This plate carries a desk model of an electric motor, used in classrooms. Students look at the model from all sides, and 1,000 are needed a year, without a moulding tool.

Positions run from the middle of the four feet, with the propeller at the front.
- Feet: 20 mm across the top, M3 screws, on 116 x 105 mm centres (length x width).
- Upright: 8 mm sheet, up to 8.4 thick, with two tabs 10 wide and 8 deep. They are centred 48.5 forward and 22 to each side.
- Two gussets of the same sheet: tabs 14 long and 8 deep, centred 21 forward and 11 to each side.
- Circuit board: six standoffs with M3 studs 6 mm long, 10 and 46 behind, at the middle and 47.5 to each side.
- Load: 20 N in any direction on the motor, up to 107 mm above the plate.
- Mass: under 150 g.

The plate should be clear, light and free of tooling, so I laser cut it from 8 mm acrylic, about 121 g. At that thickness the tabs are held over their full depth, and the 6 mm studs get a full thread without coming through, even in sheet that is 5% thin.

The rectangle's corners fall on the foot centres. A round ear of 20 mm at each corner gives the foot its whole seat without making the entire plate larger. The inner corners at the ears are rounded to 4 mm, because acrylic cracks from sharp ones.

Slots are 8.6 mm wide, to take 8.4 mm sheet, and 0.4 mm longer than their tabs; adhesive fills the play. The foot holes are 3.4 mm clearance. The six standoff holes are tapped M3. Both sets are finished in a jig, since a laser leaves neither a thread nor a true hole.

The part in CadQuery (millimetres):

```python
"""Base."""

import cadquery as cq

thick, thin, slot_play = 8, 4, 0.4
thick_slot = thick + 0.6
clear_m3 = 3.4
base_x, base_l, base_w, ear_d = 24, 116, 105, 20
span = 33
upright_x = -span / 2 - thin - thick
upright_tab, upright_tab_pitch = 10, 44
gusset_y = 11
gusset_tab = 14
gusset_tab_at = 23.5
board_x = 52
standoff_pitch = (36, 47.5)

ears = cq.Workplane("XY").rarray(base_l, base_w, 2, 2).circle(ear_d / 2).extrude(thick)
upright_slots = (
    cq.Workplane("XY", origin=(upright_x + thick / 2 - base_x, 0, 0))
    .rarray(1, upright_tab_pitch, 1, 2)
    .rect(thick_slot, upright_tab + slot_play)
    .extrude(thick)
)
gusset_slots = (
    cq.Workplane("XY", origin=(upright_x + thick + gusset_tab_at - base_x, 0, 0))
    .rarray(1, 2 * gusset_y, 1, 2)
    .rect(gusset_tab + slot_play, thick_slot)
    .extrude(thick)
)

base = (
    cq.Workplane("XY")
    .rect(base_l, base_w)
    .extrude(thick)
    .union(ears)
    .edges("|Z")
    .filter(lambda e: abs(e.Center().x) < base_l / 2 - 1 or abs(e.Center().y) < base_w / 2 - 1)
    .fillet(4)
    .cut(upright_slots)
    .cut(gusset_slots)
)
base = (
    base.faces(">Z")
    .workplane(origin=(0, 0, 0))
    .rarray(base_l, base_w, 2, 2)
    .hole(clear_m3)
)
base = (
    base.faces(">Z")
    .workplane(origin=(board_x - base_x, 0, 0))
    .rarray(*standoff_pitch, 2, 3)
    .hole(3)  # M3
)

result = base
```
